Needed: the lower nose of a toy sports car, with splitter, grille, a centre intake and two round fog lamps. The same piece shows on the chest when the toy stands as a robot.

Measured with the robot standing; x left from the middle, y rear, z up (mm).
- The chest frame's floor has its underside at z 141.5. Its front edge runs through (2, -90), (19, -84) and (29, -78), with a beam under it down to z 136.
- Two 2.2 screws come from below at (±35.5, -75), through this part and the frame into the hood. Their heads, 4.2 across, bear at z 140.
- The hood's front edge lies at z 145.5 in the middle and rises to 150.5 at x ±31.5; its side rim is at z 140.5, with a notch up to z 143.7 at each front corner, from x ±38.8 outward and ahead of a line through (±38.8, -79) and (±43, -76.4), for this part's corners.
- Keep above z 130 for ground clearance as a car.
- It is first to hit the wall: 0.4 kg at 0.8 m/s, or 0.13 J.
- 200,000 a year.

The piece has to take knocks and show fine detail, so it is ABS, injection moulded and drawn upward. Three slides from the front form the two lamps and the intake, which an upward draw can't release.

A splitter plate, 1.5 mm thick, runs round the nose and back along both sides. On it stands the grille wall, about 1.4 to 2.2 mm thick, but only 1.0 to 1.2 mm behind the intake. It is angled like the frame's front edge and stays ahead of it. Its top follows the hood's edge 0.1 to 0.3 mm lower, so the joint reads as one line.

Two bosses, 7.8 mm across, rise from the plate to the frame's underside. A pocket of 5 mm hides each screw head and leaves a 1.5 mm floor above it. The screws already hold frame and hood, so the bumper needs none of its own. Behind the grille the part is open, which leaves room for the frame's beam.

The model, in build123d:

```python
"""Bumper."""

import math
from build123d import *

WALL = 1.5
DRAFT = 1.0
CLEAR = 2.5
HEAD_ROOM = 4.8
CHEST_FLOOR = (141.5, 143.0)
HOOD_SCREW = (35.5, -75.0)
HOOD_RIM, CORNER_TOP = 140.5, 143.5
BUMPER_Z = (135.5, 137.0)
GRILLE = [(0, -94.5), (8, -92.5), (19.5, -86.3), (31, -80)]
INTAKE, INTAKE_Z = [(14, -99), (14, -89.7), (8, -93), (0, -95), (-8, -93), (-14, -89.7), (-14, -99)], (137.6, 140)  # sunk into the bumper, under its bar
FOG_LAMP, FOG_LAMP_D = (26.0, 145.3), 4.2


def polar(centre, r, angle):
    return centre[0] + r * math.cos(math.radians(angle)), centre[1] + r * math.sin(math.radians(angle))


def bearing(a, b):
    return math.degrees(math.atan2(b[1] - a[1], b[0] - a[0]))


def spot(axis, corner, at):
    u, v = corner[:2]
    return Vector({"x": (at, u, v), "y": (u, at, v), "z": (u, v, at)}[axis])


def box(u0, u1, v0, v1, r=0):
    return [(u0, v0, r), (u1, v0, r), (u1, v1, r), (u0, v1, r)]


def whole(half):
    """A symmetric outline from its half with positive x."""
    return half + [(-c[0], *c[1:]) for c in reversed(half) if c[0]]


def inset(outline, by):
    """The outline with each side moved inward."""
    ring = list(zip(outline[-1:] + outline[:-1], outline, outline[1:] + outline[:1]))
    hand = math.copysign(1, sum(b[0] * c[1] - c[0] * b[1] for _, b, c in ring))
    moved = []
    for a, b, c in ring:
        bend = (bearing(b, c) - bearing(a, b) + 180) % 360 - 180
        corner = polar(b, by / math.cos(math.radians(bend / 2)), bearing(a, b) + bend / 2 + 90 * hand)
        moved.append((*corner, max(b[2] - by * math.copysign(1, bend * hand), 0.2)) if len(b) > 2 and b[2] else corner)
    return moved


def sketch(axis, outline, at):
    """The face of an outline, with its corners rounded."""
    corners, edges = [], []
    for a, b, c in zip(outline[-1:] + outline[:-1], outline, outline[1:] + outline[:1]):
        r, bend = b[2] if len(b) > 2 else 0, (bearing(b, c) - bearing(a, b) + 180) % 360 - 180
        reach = r * math.tan(math.radians(abs(bend) / 2))
        crown = polar(b, math.hypot(r, reach) - r, bearing(a, b) + bend / 2 + math.copysign(90, bend))
        corners.append([spot(axis, p, at) for p in (polar(b, reach, bearing(b, a)), crown, polar(b, reach, bearing(b, c)))])
    for corner, following in zip(corners, corners[1:] + corners[:1]):
        if (corner[0] - corner[2]).length > 1e-6:
            edges.append(Edge.make_three_point_arc(*corner))
        if (corner[2] - following[0]).length > 1e-6:
            edges.append(Edge.make_line(corner[2], following[0]))
    return Face(Wire(edges))


def prism(axis, outline, start, end, draft=0.0):
    """An outline extruded from start to end; with draft it narrows on the way."""
    way = spot(axis, (0, 0), end - start)
    solid = extrude(sketch(axis, outline, start), way.length, dir=way.normalized(), mode=Mode.PRIVATE).solid()
    if not draft:
        return solid
    walls = [f for f in solid.faces() if abs(f.normal_at().dot(way.normalized())) < 0.01]
    return solid.draft(walls, Plane(spot(axis, (0, 0), start), z_dir=way), draft)


def rod(axis, centre, d, start, end, draft=0.0):
    """A round of diameter d at start; with draft it narrows toward end."""
    base, long = Plane(spot(axis, centre, start), z_dir=spot(axis, (0, 0), end - start)), abs(end - start)
    return Solid.make_cone(d / 2, d / 2 - long * math.tan(math.radians(draft)), long, base) if draft else Solid.make_cylinder(d / 2, long, base)


def lofted(axis, sections, ruled=True):
    """A solid through sections (place along the axis, outline)."""
    return Solid.make_loft([sketch(axis, outline, at).outer_wire() for at, outline in sections], ruled)


def paired(solids, pair):
    return [*solids, *(s.mirror(Plane.YZ) for s in solids)] if pair else list(solids)


def join(*solids, pair=False):
    """Adds to the part that is being built; pair: on both sides."""
    add(paired(solids, pair))


def remove(*solids, pair=False):
    add(paired(solids, pair), mode=Mode.SUBTRACT)


def closed(faces):
    return Solid(Shell(faces)).fix()


def facet(corners):
    """A flat face through the corners, or a twisted one through four."""
    a, b, c, d = (corners + corners[:1])[:4]
    if len(corners) != 4 or abs((b - a).cross(c - a).normalized().dot(d - a)) < 1e-7:
        return Face(Wire.make_polygon(corners))
    return Face.make_surface_from_curves(Edge.make_line(a, b), Edge.make_line(d, c))


def plate(face, axis, outline, foot, top, bevel):
    """A plate with bevelled sides that lies askew to the axis: it reaches from foot to top, measured along the axis from the Plane face."""
    way = spot(axis, (0, 0), 1)
    rings = [[(p := spot(axis, c, 0)) + way * ((face.origin - p).dot(face.z_dir) / way.dot(face.z_dir) + level) for c in ring] for ring, level in ((outline, foot), (inset(outline, bevel), top))]
    return closed([Face(Wire.make_polygon(r)) for r in rings] + [facet([rings[0][k - 1], rings[0][k], rings[1][k], rings[1][k - 1]]) for k in range(len(outline))])


def finished(part):
    (solid,) = part.part.solids()
    return solid


low, high = BUMPER_Z
splitter = [(0, -97), (12, -95.5), (18, -97.5), (31, -90), (39, -87.5), (45, -82), (45, -60), (32.5, -60), (32.5, -74), (0, -74)]
plan = lambda back, half, rear: whole([(x, y + back) for x, y in GRILLE[:-1]] + [(half, GRILLE[-1][1] + back), (half, rear)])
brow = [(0, 145.4), (8, 145.7), (31.5, 150.2), (32, 130), (0, 130)]
strut = [(high - 0.5, [(15.5, -96), (17.8, -96.5), (17.8, -87.6), (15.5, -88.8)]), (145.2, [(15.8, -89.1), (17.4, -88.3), (17.4, -87), (15.8, -87.8)])]
corner = [(29.3, -81.6), (33.5, -87.5), (40, -84), (44.2, -78), (43, -77.2), (39.1, -82.5), (34.2, -85.3), (31, -80)]
blade = [(-79.5, high - 0.5), (-77.5, 146), (-70.5, 147), (-60.5, high - 0.5)]
x, z = FOG_LAMP
with BuildPart() as part:
    join(prism("z", whole(splitter), low, high))
    join(lofted("z", [(high - 0.5, plan(-1.3, 31.3, -77)), (141, plan(-1, 31.2, -77)), (142, plan(0, 31.15, -77)), (151, plan(0.3, 31, -77))]) & prism("y", whole(brow), -100, -70))
    remove(lofted("z", [(low, plan(0.6, 31.5, -70)), (140.4, plan(0.75, 31.5, -70)), (141.4, plan(1.6, 31.5, -70)), (151, plan(1.9, 31.5, -70))]))
    join(lofted("z", strut), prism("z", corner, high - 0.5, HOOD_RIM - 0.2, DRAFT), pair=True)
    join(prism("z", box(43.3, 44.9, -84, -58), high - 0.5, 148, DRAFT) & prism("x", blade, 40, 50), pair=True)
    join(prism("z", [(39, -84.5), (40, -84), (44, -78.2), (42.9, -77.4), (39, -82.6)], high - 0.5, CORNER_TOP, DRAFT), pair=True)
    join(*(prism("z", box(bar - 0.35, bar + 0.35, y - 1, y + 1), 141, 147.3) for bar, y in ((20.4, -85.6), (22.1, -84.7), (29.9, -80.4))), pair=True)  # grille bars
    remove(prism("z", INTAKE, *INTAKE_Z))
    lamp = Plane((x, -82.6, z), z_dir=(-0.55, 1, 0))  # in the grille's face
    join(rod("y", FOG_LAMP, FOG_LAMP_D, -80, -86) & plate(lamp, "y", box(x - 3, x + 3, z - 3, z + 3), 0.6, -1, 0), pair=True)
    remove(rod("y", FOG_LAMP, 2.2, -80, -86) & plate(lamp, "y", box(x - 3, x + 3, z - 3, z + 3), -0.2, -2, 0), pair=True)
    join(rod("z", HOOD_SCREW, 7.8, low, CHEST_FLOOR[0], DRAFT), pair=True)
    remove(rod("z", HOOD_SCREW, HEAD_ROOM + 0.2, low, CHEST_FLOOR[0] - WALL, DRAFT), rod("z", HOOD_SCREW, CLEAR, 130, 150), pair=True)

result = finished(part)
```
